In an RF matching box, a movable link feeds one of four terminals on a coil from a series capacitor, with up to 31.6 A rms at 13.56 MHz and up to about 6 kV peak to earth. It is held by an M5 screw on a level face above the capacitor; from there the terminals' M5 screws, also on level faces, are 50 mm back and 29.5 mm lower, at 51.8 and 21.8 mm to the right and 23.3 and 53.3 mm to the left. A technician with the cover off must be able to change terminals by slackening screws only, so that nothing can drop into the box, and the link must not strain the coil; the washers are 10 mm in diameter, and 200 links are needed a year.

Nothing may come off, so the strap swings and slides on its upper screw and ends in an open fork that slips under a terminal's screw.

The terminals lie 54.5 to 73 mm from the pivot in plan. To leave the nearest one, the strap must draw back 27 mm from its longest position; the pivot slot allows 28 mm.

It is annealed copper, 0.5 mm thick and 16 mm wide, laser cut and bent. That is soft enough to settle on both faces without pulling at the coil, and still far thicker than the 17 µm in which the current flows. The silver plating is 20 µm.

The strap steps down 29.5 mm close to the fork, 12 mm before the screw. This leaves 3.7 mm between the bend and the washer, which therefore lies flat. Slot and fork are 5.5 mm wide, with 5.2 mm of copper on each side. Outer corners are rounded to 4 mm, to lower the field at 6 kV.

CAD program (build123d, mm):

```python
"""Tap strap. Swings and slides on its pivot, and its fork slips under the slackened screw of any tab: nothing comes off."""

import math
from build123d import *

PANEL_H = 150
MID = PANEL_H / 2
C2_X = 102
T = 2  # sheet, and its inside bend radius
WALL_H = 140
FLOOR_Z = MID - WALL_H / 2
DIVIDER_Y = 78
CLEAR = {3: 3.4, 4: 4.5, 5: 5.5}
CAP_Y = DIVIDER_Y + 69
C2_L = 115
POST_H = 30
POST_Z = FLOOR_Z + POST_H
CORNER = 6
FOIL_T, FOIL_W, FOIL_R = 0.5, 16, 3  # soft straps, and their inside bend radius
TUBE_WALL = 1.5
LUG_END = 8
COIL_Y, LUG_Z = 352, POST_Z + T + TUBE_WALL
COIL_D, COIL_TURNS, COIL_PITCH = 84, 11, 15
OUTPUT_X = 0
COIL_X, COIL_Z = OUTPUT_X + COIL_TURNS * COIL_PITCH, LUG_Z + COIL_D / 2
TAB_TURNS = (0.75, 2.75, 5.75, 7.75)
TAB_T = 8
TAB_REACH = 18
TAB_END = 7
TAP_Z, TAP_FORWARD, TAP_FOOT, TAP_SLIDE = 114, 20, 12, 28  # the tap strap's pivot, above C2
TABS = [Pos(COIL_X - turn * COIL_PITCH, COIL_Y - COIL_D / 2, COIL_Z) for turn in TAB_TURNS]
TAB_TOPS, TAP_PIVOT = [p * Pos(0, -TAB_REACH, TAB_T / 2) for p in TABS], Pos(C2_X, CAP_Y + C2_L - TAP_FORWARD, TAP_Z)
TAP_SPAN = TAB_TOPS[0].position - TAP_PIVOT.position


def folded(plane, width, *corners, t=T, r=None):
    """Sheet folded square along a middle line, with an inside radius of r or one thickness."""
    with BuildPart() as sheet:
        with BuildSketch(plane):
            with BuildLine(mode=Mode.PRIVATE) as middle:
                here, *bends, end = map(Vector, corners)
                for corner, after in zip(bends, [*bends[1:], end]):
                    into, out = (((r or t) + t / 2) * leg.normalized() for leg in (corner - here, after - corner))
                    Line(here, corner - into)
                    here = corner + out
                    TangentArc(corner - into, here, tangent=into)
                Line(here, end)
            for side in (Side.LEFT, Side.RIGHT):
                make_face(middle.wire().offset_2d(t / 2, side=side).edges())
        extrude(amount=width / 2, both=True)
    return sheet.part


def round_ends(builder, across, along, radius=CORNER):
    """Rounds the corners at both ends of a conductor, against corona."""
    corners = builder.edges().filter_by(across).group_by(along)
    fillet(corners[0] + corners[-1], radius)


def soft_strap(riser, rise, length):
    """Runs along x from its screw, at the origin, and steps up or down on its way."""
    with BuildPart() as strap:
        low, high = FOIL_T / 2, rise + FOIL_T / 2
        add(folded(Plane.XZ, FOIL_W, (-LUG_END, low), (riser, low), (riser, high), (length, high), t=FOIL_T, r=FOIL_R))
        round_ends(strap, Axis.Z, Axis.X, FOIL_W / 4)
        Hole(CLEAR[5] / 2, T)
    return strap.part


reach = math.hypot(TAP_SPAN.X, TAP_SPAN.Y)
with BuildPart() as strap:
    add(soft_strap(reach - TAP_FOOT, TAP_SPAN.Z, reach + TAB_END))
    with BuildSketch(Plane.XY.offset(TAP_SPAN.Z)), Locations((reach + TAB_END, 0)):
        SlotCenterToCenter(2 * TAB_END, CLEAR[5])
    with BuildSketch(), Locations((TAP_SLIDE / 2, 0)):
        SlotCenterToCenter(TAP_SLIDE, CLEAR[5])
    extrude(amount=T, both=True, mode=Mode.SUBTRACT)

result = strap.part
```
